For a knee brace worn in bed and walking; 40 a year.

- The piece ends the knee's bending at any of nine places, 15° apart, set by hand.
- Datum: knee axis, and the stop's own radius.
- Two cheeks, 7 mm thick and 7.8 mm apart, rim radius 37 mm. Notches 3 mm deep and 5.5 mm wide at the rim; one flank is radial, the loaded one leans 30°.
- In the last place the cheeks' straight tails begin right beside the stop's radius, on the side away from the thigh. The mattress lies 38 mm behind the axis.
- The thigh bar, 7 mm thick, strikes a face that starts 29.5 mm out and 12 mm aside, leaning 25°.
- A 6 x 0.8 mm steel arm, 3 mm off the radius, has its tab 30 mm out. A 6 mm spring fills 19.6 to 30 mm. Guide tracks in the cheeks are 1.9 mm deep.
- Load: 35 N m, about 990 N at the notches.

The last setting decides the shape. Dogs spread evenly about the radius would need a notch in the cheeks' tails, so all three stand at or toward the thigh: at 0°, 15° and 30°. The block's back then lies on the straight tail, and its sole is cut off 38 mm from the axis, level with the mattress. At the middle settings the block reaches up to 49 mm and presses into it.

This layout is lopsided, and the stop tilts under load. If one dog on each cheek takes 86%, it sees 0.86 x 990 / 2 = 425 N over 5.2 x 7 mm, or 12 MPa mean shear. The matching teeth need a proof test.

Solid PETG, printed on its side, lets dogs and spring seat bend along the layers. The anvil is 7.2 mm thick in the 7.8 mm slot. A closed stem holds spring and tab in a 6.4 mm window, and its 1.6 mm ears run in the tracks.

The part in CadQuery (millimetres):

```python
"""Rear stop."""

import math
import cadquery as cq


class Row:
    def __init__(self, rim, skew, top, end, foot, lean):
        self.rim, self.skew, self.top, self.end, self.foot, self.lean = rim, skew, top, end, foot, lean


AXIS_Z = 38  # knee axis above the bench
FLEXION = 120
FIT = 0.2
PLAY = 0.3
EDGE = 0.6  # chamfer on handled edges
CORNER = 1.2  # radius of corners that stand out
THIGH_T = 7
CHEEK_R, CHEEK_T, SLOT = 35, 7, 7.8
PITCH, TOOTH_W, NOTCH_DEPTH = 15, 4.2, 3
NOTCH_R = 1.6  # root radius of the teeth
LOCK_AT = -28  # the rear stop allows no bending from here, and 15 degrees more for each of its eight further teeth
REAR = Row(37, PITCH, 47, 5.5, (29.5, -12), 25)  # its dogs stand a pitch toward the thigh, so that wide open it needs no throat in the cheeks' tails
STOP_ROUND = 4
LUG_GAP = 0.4  # between the thigh bar and each lug
DOGS, DOG_CLEAR, ROOF = 3, 0.15, 0.7  # dogs on each cheek, their clearance, and the room for their root radii over the teeth
FOOT_R = 19
STEM_TIP, STEM_W, STEM_ROUND, BLOCK_FROM = (17.8, -2.7), 10, 6.5, 31
STEM_AT = 3  # stem, spring and arm lie so far aside from the thigh bar, which leaves its neck whole
EAR_TO, EAR_H = 22, 1.6  # ears of the stem, which guide it on the arm and run in the cheeks' tracks
SPRING_FROM = 19.6
SPRING_L = 10.4
ARM_T = 0.8
ARM_W = 6
ARM_GAP = 0.1  # between the head, the arms' eyes, which are its thrust washers, and the cheeks
FORK = SLOT / 2 + CHEEK_T  # outer faces of the cheeks
OPEN_AT = LOCK_AT - FLEXION  # the rear stop in its last place
ANVIL_T = SLOT - 2 * PLAY
SEAT_AT = SPRING_FROM + SPRING_L  # the tab of an arm
POCKET_END, POCKET_W = SEAT_AT + ARM_T + FIT, ARM_W + 2 * FIT
ARM_Z = THIGH_T / 2 + ARM_GAP  # an arm's inner face; the two arms of a hinge lie on either side of the head
STEM_FAR = STEM_AT + STEM_W / 2


def polar(radius, degrees):
    return radius * math.cos(math.radians(degrees)), radius * math.sin(math.radians(degrees))


def turned(point, degrees):
    """A point turned about the pivot."""
    (x, y), (cos, sin) = point, polar(1, degrees)
    return x * cos - y * sin, x * sin + y * cos


def round_off(sketch, radius, *corners):
    """Fillets the vertices of the sketch that lie nearest to these points."""
    for x, y in corners:
        sketch.reset().vertices(cq.selectors.NearestToPointSelector((x, y, 0))).fillet(radius)
    return sketch.reset()


def flank(row, u, clear=0, side=1):
    """The point of a notch's flank, u from the pivot: side 1 takes the stop's load, and -1 lies opposite."""
    return u, side * (row.rim * math.radians(PITCH / 2) - TOOTH_W / 2 - (row.rim - u) * math.tan(math.radians(PITCH + side * row.skew)) - clear)


def anvil(row, u):
    """The point of a stop's anvil face, u from the pivot."""
    return u, row.foot[1] + (u - row.foot[0]) * math.tan(math.radians(row.lean))


def notch(row, clear=0):
    """A notch on the X axis, between two teeth that widen to their roots; with clearance, the dog that fills it."""
    root, mouth = row.rim - NOTCH_DEPTH, row.rim + 1
    return (
        cq.Workplane()
        .polyline([flank(row, u, clear, side) for u, side in ((root, -1), (mouth, -1), (mouth, 1), (root, 1))])
        .close()
        .extrude(FORK, both=True)
        .faces("<X")
        .edges("|Z")
        .fillet(NOTCH_R)
    )


def stop_block(row):
    """The outline of a stop between the cheeks: the block with its anvil, and the stem."""
    shoulder, back = anvil(row, row.top), (row.top, row.end)
    block = cq.Sketch().polygon(
        [STEM_TIP, row.foot, shoulder, back, (BLOCK_FROM, max(row.end, STEM_FAR)), (EAR_TO, STEM_FAR), (STEM_TIP[0], STEM_FAR), STEM_TIP]
    )
    round_off(block, STOP_ROUND, shoulder, back)
    round_off(block, FOOT_R - PLAY, row.foot)
    round_off(block, STEM_ROUND, STEM_TIP)
    return block


def stop_dogs(row, plate):
    """A stop over the cheeks: what stands of this plate outside the rim, and three dogs."""
    roof = row.rim + ROOF
    grip = plate.cut(cq.Workplane().circle(roof).extrude(FORK, both=True))
    dog = notch(row, DOG_CLEAR)
    for i in range(DOGS):
        grip = grip.union(dog.rotate((0, 0, 0), (0, 0, 1), i * PITCH - PITCH - row.skew))

    def between_dogs(edge):
        c = edge.Center()
        return abs(math.hypot(c.x, c.y) - roof) < 0.01 and abs(math.degrees(math.atan2(c.y, c.x)) + row.skew) < PITCH

    return grip.edges("|Z").filter(between_dogs).fillet(ROOF)


def stop(block, grip):
    gap, lug = THIGH_T / 2 + LUG_GAP, grip.val().BoundingBox().ymin
    full_block = cq.Workplane().placeSketch(block).extrude(FORK, both=True)
    between_lugs = (  # the thigh bar is led in here, and strikes the anvil
        cq.Workplane("YZ")
        .polyline([(lug, -gap - EDGE), (lug + 2 * EDGE, -gap), (0, -gap), (0, gap), (lug + 2 * EDGE, gap), (lug, gap + EDGE)])
        .close()
        .extrude(2 * CHEEK_R)
        .cut(full_block)
    )
    # the stem's ears
    ears = full_block.intersect(cq.Workplane(origin=(0, STEM_AT, 0)).box(2 * EAR_TO, STEM_W, SLOT + 2 * EAR_H))
    # a window for the spring and the arm's tab; its inner end is the spring's seat
    window = cq.Workplane(origin=(SPRING_FROM, STEM_AT, 0)).box(POCKET_END - SPRING_FROM, POCKET_W, ANVIL_T, centered=(False, True, True))
    # the arm's way between the ears
    arm_way = cq.Workplane(origin=(0, STEM_AT, ARM_Z - FIT)).box(POCKET_END, POCKET_W, CHEEK_T, centered=(False, True, False))
    return (
        grip.cut(between_lugs)  # it bridges both cheeks
        .union(cq.Workplane().placeSketch(block).extrude(ANVIL_T / 2, both=True))
        .union(ears)
        .cut(window)
        .cut(arm_way)
    )


block = stop_block(REAR)
heel, sole = [turned(flank(REAR, u, DOG_CLEAR, -1), -PITCH - REAR.skew) for u in (REAR.foot[0], 2 * REAR.top)]
back = [flank(REAR, u, DOG_CLEAR) for u in (2 * REAR.top, REAR.foot[0])]
beyond = cq.Workplane().box(4 * REAR.top, 4 * REAR.top, 4 * FORK, centered=(False, True, True))
plate = (  # wide open, its back lies on the cheek's tail and its sole is level with the backs of the straps
    cq.Workplane()
    .polyline([heel, sole, *back])
    .close()
    .extrude(FORK, both=True)
    .cut(beyond.translate((REAR.top, 0, 0)))
    .cut(beyond.translate((AXIS_Z, 0, 0)).rotate((0, 0, 0), (0, 0, 1), OPEN_AT + 90))
    .edges("|Z")
    .filter(lambda e: math.hypot(e.Center().x, e.Center().y) > REAR.rim)
    .fillet(2 * CORNER)
)

result = stop(block, stop_dogs(REAR, plate))
```
